Two levers in each air gripper, 3,000 a year, turn piston travel into equal finger travel. From the axis of a lever's fixed 3 mm pivot pin, a 3 mm rod pin lies 8 mm to the side and moves 2.6 mm forward and back; a 3 mm knuckle pin lies 8 mm forward and moves 2.6 mm to either side. Both levers of a pair work on the same rod pin, inside a 3.2 mm fork whose floor lies 4.7 mm behind the pin. The knuckle's fork is also 3.2 mm wide, and its floor lies 2.8 mm beyond its pin. The housing gives a slit 3.2 mm wide, with its floor 4.8 mm behind the pivot; the rod runs through that floor in an 8 mm hole, which also gives the levers' ends room; the pivot pin is pushed in after the lever. Each pin transmits 70 N along its travel, or 141 N if one finger jams. Greased.

The pins run straight while the lever turns, so each arm ends in an open slot that points at the pivot. With equal arms at right angles, both pins always move equally.

42CrMo4 is laser-cut from 3 mm plate, hardened to 50 HRC and ground to 2.9 mm, which leaves 0.3 mm in the slit. A laser cannot hold the 0.03 mm of play on the pivot pin or the 0.04 mm in the slots, so it cuts hole and slots undersize, and they are wire-cut to size after hardening. The inner arm is milled to 1.4 mm; a second lever, turned over, laps it on the shared pin. One part serves both sides.

At 18 degrees a pin presses with 70/cos 18° = 74 N. The thin prong's worst section sees 74 x 1.5/(1.4 x 1.65²/6) = 175 MPa, twice that in a jam. Slot ends centred 7.6 mm from the pivot keep the prongs short, and their full radius avoids a notch.

A round heel of 4.4 mm radius rests on the slit's floor during assembly, so the hole sits only 0.4 mm low; its countersink and the pin's chamfer lift it.

The model, in CadQuery:

```python
"""Lever. The brief's forward is +Y here, and the rod pin lies toward -X."""

from math import radians, sqrt, tan
import cadquery as cq

EDGE = 0.3
LEVER_T, LEVER_LAP_T, LEVER_STEP = 2.9, 1.4, 4.2  # ground from 3 mm plate; the inner arms overlap
LEVER_ARM_W, LEVER_ARM_L, LEVER_HOLE_D, LEVER_ROOT_R, LEVER_TIP_R = 6, 9.8, 3.03, 1.6, 0.6
LEVER_HEEL_R = 4.4  # rests on the slit's floor until the pivot pin lifts it
LEVER_SLOT_W, LEVER_SLOT_FROM, LEVER_SLOT_TO, LEVER_FLARE = 3.04, 7.6, 8.6, 30  # the slot's straight part and lead-in
LEVER_ARMS = (90, 180)  # outer and inner arm, from the lever's X axis


def lever_blank():
    """The bell crank without its slots: pivot at the origin, outer arm along +Y, inner arm along -X, heel toward -Y."""
    r, tip = LEVER_ARM_W / 2, LEVER_ARM_L
    heel = sqrt(LEVER_HEEL_R ** 2 - r ** 2)
    corners = [(r, -heel), (r, tip), (-r, tip), (-r, r), (-tip, r), (-tip, -r), (-heel, -r)]
    return (
        cq.Workplane("XY")
        .polyline(corners)
        .threePointArc((0, -LEVER_HEEL_R), (r, -heel))
        .close()
        .extrude(LEVER_T)
        .edges("|Z and (not (>Y or <X))")
        .fillet(LEVER_ROOT_R)
        .edges("|Z and (>Y or <X)")
        .fillet(LEVER_TIP_R)
    )


def lever_slot():
    """An open slot along +X with a flared mouth."""
    half = LEVER_SLOT_W / 2
    wide = half + (LEVER_ARM_L - LEVER_SLOT_TO) * tan(radians(LEVER_FLARE))
    return (
        cq.Workplane("XY")
        .moveTo(LEVER_SLOT_FROM, -half)
        .lineTo(LEVER_SLOT_TO, -half)
        .lineTo(LEVER_ARM_L, -wide)
        .lineTo(LEVER_ARM_L, wide)
        .lineTo(LEVER_SLOT_TO, half)
        .lineTo(LEVER_SLOT_FROM, half)
        .threePointArc((LEVER_SLOT_FROM - half, 0), (LEVER_SLOT_FROM, -half))
        .close()
        .extrude(LEVER_T)
    )


lever = lever_blank()
for angle in LEVER_ARMS:
    lever = lever.cut(lever_slot().rotate((0, 0, 0), (0, 0, 1), angle))

lever = lever.cut(cq.Workplane("XY").circle(LEVER_HOLE_D / 2).extrude(LEVER_T))

step = cq.Workplane("XY").box(LEVER_ARM_L, 2 * LEVER_ARM_L, LEVER_T, centered=(False, True, False))
lever = lever.cut(step.translate((-LEVER_STEP - LEVER_ARM_L, 0, LEVER_LAP_T)))

# 90 degree countersinks at both ends of the pivot hole
mouth_r = LEVER_HOLE_D / 2 + EDGE
around_hole = cq.selectors.BoxSelector(
    (-mouth_r, -mouth_r, -EDGE), (mouth_r, mouth_r, LEVER_T + EDGE), boundingbox=True
)
lever = lever.edges("%CIRCLE").edges(around_hole).chamfer(EDGE)

result = lever
```
